Behind the board of a keystone jack we need an insulating block that backs eight wire blades, locks the board into the metal body and latches the jack in its panel. Origin: plug face centre, cable toward −y, z up; mm.

- Board: rear face y −13.0; 11.5 × 13.8, widened to 12.8 over the middle 8.6. Contact tails stand out 0.4 at z −1.35 and −3.05.
- Blades: 2.0 × 0.4 at x ±1.275 and ±3.825, z ±4.6, tips at y −19.85.
- Wire cap: comes from the rear; 1.5 wide wires cross each blade along z and end at y −18.05. It must fit one way up only; its own pole, at x 3.5 to 4.5 and z ±0.8, reaches to y −15.0.
- Body: side windows y −12.6 to −13.9, 4.7 high, in walls at x ±6.6. Its lower hood, z −7.1 to −7.9, is open at |x| 1.8 to 5.2, back from y −12.6.
- Panel: lower edge 2.0 thick, front face y −8.2, at z −11.3 to −11.9. The latch takes 20 N and opens with 25 N at most.

500,000 a year, up to 60 °C.

Insulation and a flexing latch in one piece suggest moulded PA6 V0, drawn along the blades, with two side slides for the latch.

Two bars 2.2 thick surround the blade rows. Their slots are funnelled at the board and end close beside the prongs' tips, so they back the prongs up. Channels 1.5 wide let the wires in. A pole on one side blocks a cap that is upside down.

The middle of each side wall is a snap arm with a lug 0.6 high for the body's window.

The latch's stem passes the hood as two legs with a 4.0 gap, so a strip of metal remains between them. The arm is 10 wide and 0.7 thick. Its land sits at z −11.6, mid-range for the panel, and the 0.8 barb still covers the furthest edge by 0.5. At 20 N the arm sees 3 MPa of tension and about 22 MPa of bending from a 0.9 offset at the furthest edge. The finger force needs testing.

The model, in FreeCAD:

```python
"""IDC block."""

import math

import FreeCAD as App
import Part
from FreeCAD import Vector

WALL, PLAY = 1.0, 0.1
DRAFT = 0.6
PORT_DRAFT = 0.52
NOSE_H = 15.95
HOOK_Y = -8.2
SHOULDER_Y = -10.3
CHEEK_X = 8.1
WINDOW_Y = -13.9
ROOM_X = 5.95
ROOM_Z = 7.1
SEAT_X = 6.6
SEAT_Z = 4.5
EAR_Z = 8.0
SHELL_Z = 9.3
BOARD_Y, BOARD_T, TAIL = -11.4, 1.6, 0.4
BOARD_BACK = BOARD_Y - BOARD_T
CORE_X, SIDE_X, SIDE_Z, CORE_Z = ROOM_X - 2 * PLAY, SEAT_X - 2 * PLAY, SEAT_Z - 2 * PLAY, ROOM_Z - 2 * PLAY
TAIL_LOW = -3.05
TAIL_HIGH = -1.35
BLADE_T = 0.4
BLADE_W = 2.0
BLADE_PITCH = 2.55
ROW_Z = 4.6
BLADES = [((n - 1.5) * BLADE_PITCH, z) for z in (-ROW_Z, ROW_Z) for n in range(4)]
BASE_Y, BLOCK_Y, BAR_W, BLOCK_WALL = -14.8, -20.0, 2.2, 1.2
LUG, LUG_Y, SNAP_Z, SNAP_ROOT = 0.6, WINDOW_Y + 0.15, 2.15, -18.6
NOTCH_D = 1.5
STUFFER_Y = -18.8
PAIRS_D = 6.8
CAP_OUTER = ROW_Z + BAR_W / 2 + PLAY
POLE_X, POLE_H = PAIRS_D / 2 + WALL, 1.6   # the cap's key: upside down, its pole meets the block's 3.6 short of home
LATCH_W = 10.0
LATCH_T = 0.7
LATCH_Z = NOSE_H / 2 - 19.6
LATCH_BARB = 0.8
LATCH_ROOT, LATCH_NECK, LATCH_PAD_Z = (-16.3, -12.8), -14.3, -12.5   # a stiff stem and an arm in line with the barb: a pull barely lifts it
LATCH_RAMP = [(-5.8, -11.6, 2.0), (-4.5, -10.3), (-4.85, -9.95)]   # steep at the tip, which a panel edge at z -11.3 passes, and shallow at the barb
LATCH_GAP = 4.0


def pad(y, u0, u1, v0, v1, amount, taper=0):
    """A rectangular pad from y towards the cable, with drafted sides."""
    u0, u1 = sorted((u0, u1))
    v0, v1 = sorted((v0, v1))
    d = amount * math.tan(math.radians(taper))
    return Part.makeWedge(u0 + d, y - amount, v0 + d, v0, u0, u1 - d, y, v1 - d, v1, u1)


def prism(points, direction):
    """A prism on a closed polygon."""
    return Part.Face(Part.makePolygon(points + [points[0]])).extrude(direction)


def mirrored(half):
    """An outline that is symmetric about u = 0."""
    return half + [(-u, *rest) for u, *rest in reversed(half)]


def draw(place, outline):
    """Draws a closed outline, whose corners (u, v, r) are rounded; the first corner is sharp."""
    points = [Vector(*p[:2]) for p in outline]
    edges = []
    last = points[0]
    for i in range(1, len(points)):
        p = points[i]
        if len(outline[i]) == 2:
            edges.append(Part.LineSegment(place(last), place(p)).toShape())
            last = p
            continue
        r = outline[i][2]
        before = (points[i - 1] - p).normalize()
        after = (points[(i + 1) % len(points)] - p).normalize()
        half = before.getAngle(after) / 2
        start = p + before * (r / math.tan(half))
        middle = p + (before + after).normalize() * (r / math.sin(half) - r)
        end = p + after * (r / math.tan(half))
        edges.append(Part.LineSegment(place(last), place(start)).toShape())
        edges.append(Part.Arc(place(start), place(middle), place(end)).toShape())
        last = end
    edges.append(Part.LineSegment(place(last), place(points[0])).toShape())
    return Part.Wire(edges)


def inset(outline, d):
    """A counterclockwise outline with its sides moved in by d; the rounded corners keep their centres."""
    points = [Vector(*p[:2]) for p in outline]
    corners = []
    for i, p in enumerate(points):
        a = (p - points[i - 1]).normalize()
        b = (points[(i + 1) % len(points)] - p).normalize()
        k = d / (1 + a.dot(b))
        turn = 1 if a.cross(b).z > 0 else -1
        corners.append((p.x - (a.y + b.y) * k, p.y + (a.x + b.x) * k, *[r - turn * d for r in outline[i][2:]]))
    return corners


INSERT_OUTLINE = mirrored([(CORE_X, -CORE_Z), (CORE_X, -SIDE_Z, 0.5), (SIDE_X, -SIDE_Z), (SIDE_X, SIDE_Z), (CORE_X, SIDE_Z, 0.5), (CORE_X, CORE_Z)])

insert_wire = draw(lambda p: Vector(p.x, BOARD_BACK, p.y), INSERT_OUTLINE)
block = Part.Face(insert_wire).extrude(Vector(0, BASE_Y - BOARD_BACK, 0))
for s in (1, -1):
    block = block.fuse(pad(BASE_Y, -CORE_X, CORE_X, s * (ROW_Z - BAR_W / 2), s * (ROW_Z + BAR_W / 2), BASE_Y - BLOCK_Y, DRAFT))
    # Side wall; its middle is a snap arm with a lug for the body's window
    block = block.fuse(pad(BASE_Y, s * (SIDE_X - BLOCK_WALL), s * SIDE_X, -SIDE_Z, SIDE_Z, BASE_Y - BLOCK_Y, DRAFT))
    block = block.cut(pad(BOARD_BACK, s * POLE_X, s * (SIDE_X - BLOCK_WALL), -SNAP_Z - WALL, SNAP_Z + WALL, BOARD_BACK - BASE_Y))
    lug = [(SIDE_X, BOARD_BACK), (SIDE_X + LUG, LUG_Y + PLAY), (SIDE_X + LUG, LUG_Y), (SIDE_X, LUG_Y)]
    block = block.fuse(prism([Vector(s * x, y, PLAY - SNAP_Z) for x, y in lug], Vector(0, 0, 2 * (SNAP_Z - PLAY))))
block = block.fuse(pad(BASE_Y, -POLE_X, WALL - POLE_X, -POLE_H / 2, POLE_H / 2, BASE_Y - STUFFER_Y - 0.2, DRAFT))

# Panel latch: root, stem, finger pad behind the panel, land, barb and ramp
(back, front), under_hood, pad_y = LATCH_ROOT, -EAR_Z - 0.2, SHOULDER_Y - PLAY
stem = [(BOARD_BACK, -CORE_Z), (BASE_Y, -CAP_OUTER + 0.3), (back, -CAP_OUTER + 0.3), (back, under_hood), (LATCH_NECK, under_hood - 1.0, 0.6), (LATCH_NECK, -11.0)]
outer = [(LATCH_NECK - 0.3, LATCH_PAD_Z, 0.4), (pad_y, LATCH_PAD_Z), (pad_y, LATCH_Z), (HOOK_Y, LATCH_Z), (HOOK_Y, LATCH_Z - LATCH_BARB), (HOOK_Y + 0.3, LATCH_Z - LATCH_BARB)]
inner = [(-6.4, LATCH_Z + LATCH_T), (pad_y - 0.45, LATCH_Z + LATCH_T), (pad_y - 1.2, LATCH_PAD_Z + LATCH_T, 0.6), (LATCH_NECK + LATCH_T, LATCH_PAD_Z + LATCH_T, 0.5)]
latch_outline = stem + outer + LATCH_RAMP + inner + [(front, under_hood)]
latch_side = inset(latch_outline, LATCH_W / 2 * math.tan(math.radians(PORT_DRAFT)))
half_latch = Part.makeLoft(
    [
        draw(lambda p: Vector(0, p.x, p.y), latch_outline),
        draw(lambda p: Vector(LATCH_W / 2, p.x, p.y), latch_side),
    ],
    True,
    True,
)
latch = half_latch.fuse(half_latch.mirror(Vector(0, 0, 0), Vector(1, 0, 0)))
block = block.fuse(latch)

# Between the latch's legs, where a strip of the body's hood passes
block = block.cut(pad(front, -LATCH_GAP / 2, LATCH_GAP / 2, under_hood, -CORE_Z + PLAY / 2, front - back + WALL, DRAFT))
block = block.cut(pad(LATCH_NECK - 0.6, -LATCH_GAP / 2, LATCH_GAP / 2, -SHELL_Z, -EAR_Z, LATCH_NECK - 0.6 - back + WALL))

# Room for the contacts' tails, the blades, and the wires with a lead-in
block = block.cut(pad(BOARD_BACK, -POLE_X, POLE_X, TAIL_LOW - 0.55, TAIL_HIGH + 0.7, TAIL + 0.2))

# What passes through the block from the board's side: a funnelled slot for each blade, and a slit beside each snap arm.
# A slot ends 0.05 from the prongs' tips, and so backs them up within their spring.
for x, z in BLADES:
    w, t = BLADE_W / 2 + 0.125, BLADE_T / 2 + 0.14
    block = block.cut(pad(BOARD_BACK, x - w, x + w, z - t, z + t, BOARD_BACK - BLOCK_Y + WALL, DRAFT))
    funnel = [(BOARD_BACK, z - 2 * t), (BOARD_BACK, z + 2 * t), (BOARD_BACK - WALL, z)]
    block = block.cut(prism([Vector(x - BLADE_W / 2, u, v) for u, v in funnel], Vector(BLADE_W, 0, 0)))
for s, k in ((1, 1), (1, -1), (-1, 1), (-1, -1)):
    block = block.cut(pad(BOARD_BACK, s * POLE_X, s * CHEEK_X, k * SNAP_Z, k * (SIDE_Z - BLOCK_WALL + PLAY), BOARD_BACK - SNAP_ROOT, DRAFT))

channel = mirrored([(NOTCH_D / 2 + 0.2, BLOCK_Y), (NOTCH_D / 2 + 0.03, BLOCK_Y + 0.4), (NOTCH_D / 2, STUFFER_Y + NOTCH_D)])
for x, z in BLADES:
    block = block.cut(prism([Vector(x + u, v, z - BAR_W / 2) for u, v in channel], Vector(0, 0, BAR_W)))

result = block.removeSplitter()
Part.show(result)
```
